This is the chest and back cover of a reception robot: white, rounded, wiped daily with disinfectant, with no joint line across it. 40 a year; there is no laminating shop and no budget for steel moulds.

Datum: the robot's axis and the top of its neck plate. Depths are below that plate.

- The plate has four M5 nuts at radius 105 mm, 60° and 120° from the front on each side, and alone locates the cover.
- Front: a screen tray of 244 × 228 mm, its back 112 mm ahead of the axis, centre 222 mm deep. Four 12 mm bosses (75 × 75 mm) and a 30 mm cable bush pass to the frame behind; the cover must not touch them hard.
- Rear: a service panel of 172 × 242 mm, 165 mm behind the axis, centre 248 mm deep, on M4 screws at 158 × 190 mm.
- A 14 mm camera lens in front, 73 mm deep; a 50 mm stop-button seat behind, 63 mm deep.
- A microphone in front, 56 mm deep, behind a slot 3 mm high.
- A shoulder pad is bonded on at each side, 125° from the front, with two 11.6 mm pegs, 188 and 288 mm deep.
- A belt surrounds the lower end: inner radius 219 mm at 428 mm depth.

A large hollow body without a joint line, from cheap tooling, points to rotational moulding. I use PA6 with a 3.5 mm wall, routed and drilled after moulding, then painted.

The body is moulded closed. The roof keeps a flange round a 186 mm neck opening, which rests on the neck plate by four 5.5 mm holes. The floor keeps a rim round a 372 mm opening, which stiffens the lower end. At belt height the radius is 216 mm, about 3 mm inside the belt.

Screen and service panel lie in recesses whose sides flare outward, so they release from the mould. Their mouths are rounded by 6 mm and their floors by 3 mm. The screen's recess floor is 110 mm from the axis, 2 mm behind the tray. Its boss holes are 20 mm, for soft grommets, and its cable hole is 36 mm, so both leave room for the moulding's error.

The rear recess has a 144 × 228 mm window for access and 6 mm holes for bonded nuts.

The model, in CadQuery:

```python
"""Torso shell. Z runs up the robot's axis from the floor, and the neck plate's top is at Z = 908.5; the front faces -Y."""

import math
import cadquery as cq

WALL = 3.5
CORNER_R, RIDGE_R, FLOOR_R = 7, 6, 3  # a shell's ends, a recess's mouth, a recess's floor
TORSO = ((196, 450), (216, 480), (230, 535), (236, 615), (227, 700), (210, 762), (186, 812), (159, 852), (132, 899), (121, 920))
TORSO_FLOOR, TORSO_TOP = 464, 912
NECK_HOLE_D = 186
WAIST_HOLE_D = 372
CHEST_RECESS = (110, 686, 248, 238, 10, 8)
BACK_RECESS = (165, 660, 180, 248, 12, 12)
BACK_WINDOW = (144, 228, 10)  # width, height, corner
CAMERA_Z, CAMERA_HOLE_D = 835, 16
MIC_Z, MIC_SLOT = 852, (30, 3)
MIC_SAW_D, MIC_SAW_Y = 40, 171  # the slot is sawn, so its ends are square
PAD_ANGLE = 125
PAD_PEGS = (620, 720)
PEG_D = 12
STOP_Z = 845
COLLAR_HOLE_D = 50


def corners(a, b):
    """The four corners of a pattern a by b."""
    return [(i * a / 2, j * b / 2) for i in (-1, 1) for j in (-1, 1)]


def polar(radius, angle):
    """The spot at that angle from the front toward the robot's left."""
    a = math.radians(angle)
    return radius * math.sin(a), -radius * math.cos(a)


CLEAR = {2.5: 2.9, 3: 3.4, 4: 4.5, 5: 5.5, 6: 6.6}  # clearance holes
VESA, SCREEN_CABLE_D = 75, 30  # VESA 75 display mount; an HDMI plug passes the hole's bush
BOSS_HOLE_D = 20
SHELL_CABLE_D = SCREEN_CABLE_D + 6
NECK_SCREWS = [polar(105, angle) for angle in (60, 120, 240, 300)]
SERVICE_SCREWS = corners(158, 190)
BONDED_NUT_D = 6


def front(y, z=0):
    """A plane that looks forward, y ahead of the axis."""
    return cq.Plane((0, -y, z), (1, 0, 0), (0, -1, 0))


def back(y, z=0):
    """A plane that looks backward, y behind the axis."""
    return cq.Plane((0, y, z), (-1, 0, 0), (0, 1, 0))


def through(plane, spots, d):
    """Cutters that pass well through a shell's wall."""
    return cq.Workplane(plane).pushPoints(spots).circle(d / 2).extrude(40, both=True)


def outline(rows, inset=0):
    """The smooth line through rows of (radius, height), moved inward by inset."""
    line = cq.Edge.makeSpline([cq.Vector(r, 0, z) for r, z in rows])
    if not inset:
        return line
    points = []
    for k in range(31):
        along = line.tangentAt(k / 30)
        points.append(line.positionAt(k / 30) + cq.Vector(-along.z, 0, along.x) * inset)
    return cq.Edge.makeSpline(points, tangents=[line.tangentAt(0), line.tangentAt(1)], scale=False)


def radius_at(rows, z):
    """A shell's radius at a height."""
    line, low, high = outline(rows), 0, 1
    for _ in range(24):
        middle = (low + high) / 2
        low, high = (middle, high) if line.positionAt(middle).z < z else (low, middle)
    return line.positionAt(low).x


def turned(rows, inset=0):
    """The solid that an outline sweeps about the upright axis."""
    line = outline(rows, inset)
    low, high = line.startPoint(), line.endPoint()
    rest = cq.Wire.makePolygon([high, cq.Vector(0, 0, high.z), cq.Vector(0, 0, low.z), low])
    profile = cq.Wire.assembleEdges([line, *rest.Edges()])
    return (
        cq.Workplane("XZ")
        .add(profile)
        .toPending()
        .revolve(360, (0, 0, 0), (0, 1, 0))
        .rotate((0, 0, 0), (0, 0, 1), 50)
    )


def moulded(rows, floor, roof, recesses=(), inset=0):
    """A shell's closed body as it fills its mould; with inset, the room inside it."""
    room = cq.Workplane("XY", origin=(0, 0, floor + inset)).box(
        600, 600, roof - floor - 2 * inset, centered=(True, True, False)
    )
    body = turned(rows, inset).intersect(room)
    body = body.faces("|Z").edges().fillet(CORNER_R - inset)
    for facing, (y, z, width, height, flare_w, flare_h) in recesses:
        plane = facing(y - inset, z)
        sections = []
        for depth in (0, 140):
            flare = (depth - inset) / 100
            sections.append(
                cq.Sketch()
                .rect(width + 2 * inset + flare_w * flare, height + 2 * inset + flare_h * flare)
                .vertices()
                .fillet(8 + inset)
                .moved(cq.Location((0, 0, depth)))
            )
        body = body.cut(cq.Workplane(plane).placeSketch(*sections).loft())
        body = body.faces(cq.selectors.NearestToPointSelector(plane.origin.toTuple())).edges().fillet(FLOOR_R + inset)
        skin = max(body.faces().vals(), key=lambda f: f.Area())
        reach_x, reach_y = width / 2 + 25, height / 2 + 20
        mouth = cq.selectors.BoxSelector(
            facing(y, z).toWorldCoords((-reach_x, -reach_y, 0)).toTuple(),
            facing(y, z).toWorldCoords((reach_x, reach_y, 200)).toTuple(),
        )
        body = body.newObject([skin]).edges(mouth).fillet(RIDGE_R - inset)
    return body


TORSO_BODY = (TORSO, TORSO_FLOOR, TORSO_TOP, ((front, CHEST_RECESS), (back, BACK_RECESS)))


def hollow(body):
    return moulded(*body).cut(moulded(*body, WALL))


def radial(angle, radius, z):
    """A plane that looks outward at that angle from the front."""
    a = math.radians(angle)
    return cq.Plane((*polar(radius, angle), z), (math.cos(a), math.sin(a), 0), (math.sin(a), -math.cos(a), 0))


# A plane that touches the shell at the back, and looks outward
NAPE_SLOPE = (radius_at(TORSO, STOP_Z - 1) - radius_at(TORSO, STOP_Z + 1)) / 2
NAPE = cq.Plane((0, radius_at(TORSO, STOP_Z), STOP_Z), (-1, 0, 0), (0, 1, NAPE_SLOPE))


def torso_holes():
    """Jig-drilled holes as (plane, spots, diameter)."""
    chest, rear = front(CHEST_RECESS[0], CHEST_RECESS[1]), back(BACK_RECESS[0], BACK_RECESS[1])
    pegs = [(radial(way * PAD_ANGLE, radius_at(TORSO, z), z), [(0, 0)], PEG_D) for way in (1, -1) for z in PAD_PEGS]
    return [
        (front(radius_at(TORSO, CAMERA_Z), CAMERA_Z), [(0, 0)], CAMERA_HOLE_D),
        (chest, corners(VESA, VESA), BOSS_HOLE_D),
        (chest, [(0, 0)], SHELL_CABLE_D),
        (rear, SERVICE_SCREWS, BONDED_NUT_D),
        (cq.Plane((0, 0, TORSO_TOP), (1, 0, 0), (0, 0, 1)), NECK_SCREWS, CLEAR[5]),
        (NAPE, [(0, 0)], COLLAR_HOLE_D),
        *pegs,
    ]


neck_hole = cq.Workplane("XY", origin=(0, 0, TORSO_TOP)).circle(NECK_HOLE_D / 2).extrude(-6)
waist_hole = cq.Workplane("XY", origin=(0, 0, TORSO_FLOOR)).circle(WAIST_HOLE_D / 2).extrude(6)
window = (
    cq.Workplane(back(BACK_RECESS[0], BACK_RECESS[1]))
    .rect(BACK_WINDOW[0], BACK_WINDOW[1])
    .extrude(-6)
    .edges("|Y")
    .fillet(BACK_WINDOW[2])
)
mic_saw = (
    cq.Workplane("XY", origin=(0, -MIC_SAW_Y, MIC_Z))
    .circle(MIC_SAW_D / 2)
    .extrude(MIC_SLOT[1] / 2, both=True)
)

shell = hollow(TORSO_BODY).cut(neck_hole).cut(waist_hole).cut(window).cut(mic_saw)
for plane, spots, d in torso_holes():
    shell = shell.cut(through(plane, spots, d))

result = shell
```
